The moving finger of an underwater gripper ends in a narrow plastic tip that touches the pool floor. It needs a replaceable shoe.

Datum: the tip's lower back corner; X toward the work, Z up (mm).
- The finger is a plate 12 thick. Its back edge runs through (0, 0), (-9, 34) and (-25, 62), its gripping edge through (9, 0), (3, 38) and (1, 72). The bends are gentle.
- The gripping edge presses on the work, so the shoe must not cover it.
- When shut, the tip swings in between two fixed plates 20 apart, and must not rub on them. The finger's hinge, 193 above the datum, is an 8.1 bore on an 8 bush, with 0.2 of end play each way.
- Students change the shoe by the pool, without drilling the finger.
- Loads: scraping along the floor, and side nudges of 20 N.

One a year is enough.

The fixed plates limit the width. At 15.2 mm the shoe has 2.4 mm free on each side of the 20 mm gap. The slot for the finger is 12.4 mm wide, an easy fit, and leaves two cheeks of 1.4 mm. Thin as they are, they bear a side nudge, which presses the near one flat on the finger.

The shoe needs that room. The hinge's play lets the tip lean 0.1 / 12 x 193 = 1.6 mm; with 0.2 mm of end play and 0.2 mm in the slot the shoe strays 2.0 mm. Cheeks of 2.3 mm would leave only 1.5 mm free, 0.5 mm too little, and the shoe could rub. The 0.4 mm to spare is for the printing, which can be 0.3 mm out.

Most of the material lies where the floor rubs: a 2 mm sole under the tip and a back about 5 to 9 mm thick over the lower half. Higher up the back thins to about 2 mm and ends in a rounded edge, so that little catches. The shoe covers the last 56 mm or so of the finger.

The front is open. The finger enters from that side, and its gripping edge stands past the cheeks, so the finger itself still meets the work. The outside is plain, and two small cable ties round shoe and finger hold it. They are 1 mm thick, which leaves 1.4 mm to the fixed plates. That is less than the tip strays, so the lower tie sits at least 25 mm above the datum, where it stays out of the gap when the finger shuts. The ties cross the gripping edge at two narrow places. Cutting them frees it.

PA12 wears well, and powder printing forms the curved slot directly.

The part in FreeCAD (millimetres):

```python
"""Finger pad. A shoe over the moving finger's tip.

The origin is the finger's pivot, on one face of the finger. X runs toward the work, Y up and Z through the finger's thickness.
The brief's datum, the tip's lower back corner before rounding, lies at X -60, Y -193.
The lower cable tie sits at Y -168 or higher, where it stays out of the gap between the fixed plates.
"""

import math
import FreeCAD as App
import Part
from FreeCAD import Vector

FINGER_T = 12
PIVOT = (-361, 195)


def outline(corners):
    """A face on the XY plane from corners (x, y) or (x, y, radius)."""
    points, ends, edges = [Vector(c[0], c[1], 0) for c in corners], [], []
    for k, corner in enumerate(corners):
        here = points[k]
        back = (points[k - 1] - here).normalize()
        on = (points[(k + 1) % len(points)] - here).normalize()
        radius, half = corner[2] if len(corner) > 2 else 0, back.getAngle(on) / 2
        run = radius / math.tan(half)
        middle = here + (back + on).normalize() * (radius / math.sin(half) - radius) if radius else None
        ends.append((here + back * run, middle, here + on * run))
    for k, (start, middle, end) in enumerate(ends):
        if middle is not None:
            edges.append(Part.Arc(start, middle, end).toShape())
        following = ends[(k + 1) % len(ends)][0]
        if (following - end).Length > 1e-6:
            edges.append(Part.LineSegment(end, following).toShape())
    return Part.Face(Part.Wire(edges))


def slab(face, start, end):
    """A face on the XY plane extruded along Z from start to end."""
    return face.translated(Vector(0, 0, start)).extrude(Vector(0, 0, end - start))


def grip_spots(spots):
    return [(p[0] - PIVOT[0], p[1] - PIVOT[1], *p[2:]) for p in spots]


FINGER_SHAPE = [(-361, 208, 8), (-394, 174, 10), (-413, 168, 8), (-410, 146, 8), (-428, 118, 30), (-437, 86, 8), (-449, 80, 4), (-446, 64, 10), (-430, 36, 40), (-421, 2, 2), (-412, 2, 2),
                (-418, 40, 60), (-420, 74, 30), (-397, 96, 3), (-408, 108, 3), (-417, 102, 3.2), (-416, 116, 10), (-349, 194, 8)]

# Cheeks of 1.4 beside a slot with 0.2 of play: the shoe clears the fixed plates however the finger leans
part = slab(outline(grip_spots([(-443, 56, 2), (-436, 26, 20), (-430, 0, 2), (-413, 0, 2), (-421, 30, 30), (-438, 58, 1)])), -1.6, FINGER_T + 1.6)
part = part.cut(slab(outline(grip_spots(FINGER_SHAPE)), -0.2, FINGER_T + 0.2))
part = part.cut(slab(outline(grip_spots([(-425, 2), (-405, 2), (-405, 30), (-425, 30)])), -0.2, FINGER_T + 0.2))

result = part.removeSplitter()
Part.show(result)
```
